The propeller motor of our underwater vehicle needs a dry housing behind the tail bulkhead. Distances run aft from the bulkhead's mounting face.

- Bulkhead: 94 mm face with four M4 threads, 39.5 mm from the axis, on the diagonals. A 55.94 mm boss with its own O-ring stands 9 mm in. Two connectors with plugs reach +47.
- Motor: 150 W, 50 x 62 mm, needs about 40 mm ahead of it for leads. Its aft face has a 31 mm boss 1.5 high, a 14 mm pilot and four M3 threads on a 25 mm circle.
- Shaft housing, aft: 64 mm flange, four M4 clearance holes 26.5 mm from the axis, and a 35.94 mm pilot, 7.5 long, with an O-ring.

From +12 to +168 the buoyancy foam leaves a 72 mm round space; ahead of it there is room for a flange as wide as the bulkhead's face, and its screw heads. Water weeping in from the shaft must run forward to a probe. Sea water, tested at 0.75 MPa; 20 a year.

The motor's heat has to reach the sea, so the housing is aluminium and the motor's face is screwed straight to an inner wall 6 mm thick. The can is 64 mm outside and 56 inside. Its 4 mm wall sees only 0.75 × 32/4 = 6 MPa.

The bore is 150 mm deep. Less 62 for the motor and 47 for boss and plugs, that leaves 41 mm for the leads. Its mouth is opened slightly, so the O-ring on the bulkhead's boss enters uncut. Behind the wall an 8 mm deep socket takes the shaft housing's pilot, with four M4 threads round it. The motor's countersunk screws go in from that socket before it is closed.

A 5 mm hole low in the wall reaches 1.5 mm past the edge of the motor's boss, so weeping water drains under the motor to the probe.

It is turned outside while still solid, then held on that diameter and bored, which keeps the thin wall round.

The model, in FreeCAD:

```python
"""Motor housing."""

import math
import FreeCAD as App
import Part
from FreeCAD import Vector

DIAGONAL = (45, 135, 225, 315)
CLEAR = {3: 3.4, 4: 4.5, 5: 5.5}
PITCH = {3: 0.5, 4: 0.7, 5: 0.8, 6: 1}
CORE = {3: 2.5, 4: 3.3, 5: 4.2, 6: 5}
HEAD = 2.24  # ISO 10642 head over its thread
SINK = 0.2  # countersunk heads lie this far under the face
RIM_TAP = 7.5
PAD_R = 47
CAN_R, CAN_BORE_R, CAN_DEPTH, CAN_WALL, CAN_LENGTH, FLANGE_T, CAN_SCREW_R = 32, 28, 150, 6, 164, 6, 39.5
MOTOR_PILOT = 14
MOTOR_SCREW_R = 12.5
DRAIN_D = 5
DRAIN_R = 14.5
NECK_PILOT_R = 18
NECK_SCREW_R = 26.5
CAN_OUTSIDE = [(CAN_R - 0.5, CAN_LENGTH), (CAN_R, CAN_LENGTH - 0.5), (CAN_R, FLANGE_T + 1), (CAN_R + 1, FLANGE_T), (PAD_R - 0.5, FLANGE_T), (PAD_R, FLANGE_T - 0.5)]
CAN_ROOM = [(CAN_BORE_R + 0.5, 0), (CAN_BORE_R, 1.8), (CAN_BORE_R, CAN_DEPTH), (MOTOR_PILOT / 2, CAN_DEPTH)]
CAN_SOCKET = [(NECK_PILOT_R + 0.4, CAN_LENGTH), (NECK_PILOT_R, CAN_LENGTH - 1.5), (NECK_PILOT_R, CAN_DEPTH + CAN_WALL), (MOTOR_PILOT / 2, CAN_DEPTH + CAN_WALL)]


def polar(clock, r):
    return r * math.sin(math.radians(clock)), r * math.cos(math.radians(clock))


def half_section(*points):
    """The outline (radius, z) of a turned piece."""
    corners = [Vector(r, 0, z) for r, z in points]
    return Part.Face(Part.makePolygon(corners + corners[:1]))


def hole(r, depth):
    return Part.makeCylinder(r, depth, Vector(0, 0, -depth))


def countersunk(d, depth, sink=SINK):
    r = HEAD * d / 2 + sink
    return hole(CLEAR[d] / 2, depth).fuse(Part.makeCone(0, r, r, Vector(0, 0, -r)))


def drill_depth(d, tap):
    return round(tap + 2 * PITCH[d], 1)


def tapped(d, tap):
    """A blind thread, with the core hole and the drill's point under it."""
    r, deep = CORE[d] / 2, drill_depth(d, tap)
    thread = Part.makeCylinder(d / 2, tap + 1, Vector(0, 0, -tap))
    point = Part.makeCone(0, r, 0.36 * r, Vector(0, 0, -deep - 0.36 * r))
    return thread.multiFuse([hole(r, deep), point])


can = half_section(*CAN_OUTSIDE, (PAD_R, 0), *CAN_ROOM, *CAN_SOCKET[::-1]).revolve(Vector(0, 0, 0), Vector(0, 0, 1), 360)

holes = [hole(DRAIN_D / 2, CAN_WALL).translated(Vector(0, -DRAIN_R, CAN_DEPTH + CAN_WALL))]
for clock in DIAGONAL:
    holes.append(hole(CLEAR[4] / 2, FLANGE_T).translated(Vector(*polar(clock, CAN_SCREW_R), FLANGE_T)))
    holes.append(countersunk(3, CAN_WALL).translated(Vector(*polar(clock, MOTOR_SCREW_R), CAN_DEPTH + CAN_WALL)))
    holes.append(tapped(4, RIM_TAP).translated(Vector(*polar(clock, NECK_SCREW_R), CAN_LENGTH)))

result = can.cut(holes)
Part.show(result)
```
